Please design the cover for the two service openings on top of a drone's pod. Both openings are alike. Each has a recess 144.6 × 112.6 mm and 4 mm deep, with corners of about 10 mm radius and the front left corner clipped by 13 mm at 45°. Inside it is a clear opening of 120 × 88 mm.

From the recess's centre, M3 threads lie at (±67, ±28) and (±26, ±51) mm in its floor. A 3 mm soft foam gasket with 6 mm screw holes lies on that floor and seals best at 2 mm. The outer face should end flush with the pod.

One of the two covers carries a satellite receiver with compass underneath. It is 44 × 44 × 12 mm, weighs 30 g and is stuck on 22 mm behind the centre. It must see the sky and always face the same way.

Air at 30 m/s can pull at the cover with about 9 N. Rain falls on it. We need 50 a year.

The receiver settles the material: it has to hear satellites through the cover, which a metal sheet would prevent. Printed PA12 lets the signal through and doesn't disturb the compass. Paint finishes it.

The plate is 144 × 112 × 2 mm, which leaves 0.3 mm all round in the recess. Its clipped corner matches the recess, so cover and compass seat one way only.

Eight bosses, 5.6 mm across, reach 4 mm down from the top face and stand on the recess's floor. They act as hard stops: the foam ends at 2 mm however hard someone turns the screws, and the plate isn't bowed. They also pass through the gasket's 6 mm holes.

A rim 1.2 mm thick and 4 mm deep stiffens the plate and drops into the opening with 0.5 mm to spare on each side. Inside the rim the plate thins to 1.4 mm, which saves weight and leaves a flat seat for the receiver.

The part in CadQuery (millimetres):

```python
"""Hatch."""

import cadquery as cq

SIDES = (1, -1)  # left, right
CLEAR = {2: 2.2, 3: 3.4, 4: 4.5}  # clearance holes
HATCH_SIZE = (144, 112)
HATCH_T = 2
HATCH_LAND = 12
HATCH_SCREWS = ((134, 56), (52, 102))
HATCH_CLIP = 13  # one clipped corner lets a hatch, and the compass under it, seat one way only
GASKET_GAP = 2


def corners(size):
    return [(i * size[0] / 2, j * size[1] / 2) for i in SIDES for j in SIDES]


def barrel(d, z, places):
    return cq.Workplane("XY", origin=(0, 0, z[0])).pushPoints(places).circle(d / 2).extrude(z[1] - z[0])


def slab(size, r, z):
    """A rectangle with round corners, between two heights."""
    return (
        cq.Workplane("XY", origin=(0, 0, z[0]))
        .rect(*size)
        .extrude(z[1] - z[0])
        .edges("|Z")
        .fillet(r)
    )


HATCH_DEPTH = HATCH_T + GASKET_GAP
HATCH_OPENING = [size - 2 * HATCH_LAND for size in HATCH_SIZE]
HATCH_HOLES = [place for size in HATCH_SCREWS for place in corners(size)]


def hatch_plan(z):
    """A hatch's outline with its clipped corner."""
    return (
        cq.Workplane("XY", origin=(0, 0, z[0]))
        .rect(*HATCH_SIZE)
        .extrude(z[1] - z[0])
        .edges("|Z and (<X or <Y)")
        .fillet(10)
        .edges("|Z and >(1,1,0)")
        .chamfer(HATCH_CLIP)
    )


result = (
    hatch_plan((-HATCH_T, 0))
    .union(slab([size - 1 for size in HATCH_OPENING], 3, (-HATCH_T - 4, -HATCH_T)))
    .cut(slab([size - 3.4 for size in HATCH_OPENING], 2, (-HATCH_T - 4, -HATCH_T + 0.6)))
    .union(barrel(5.6, (-HATCH_DEPTH, 0), HATCH_HOLES))
    .cut(barrel(CLEAR[3], (-HATCH_DEPTH, 0), HATCH_HOLES))
)
```
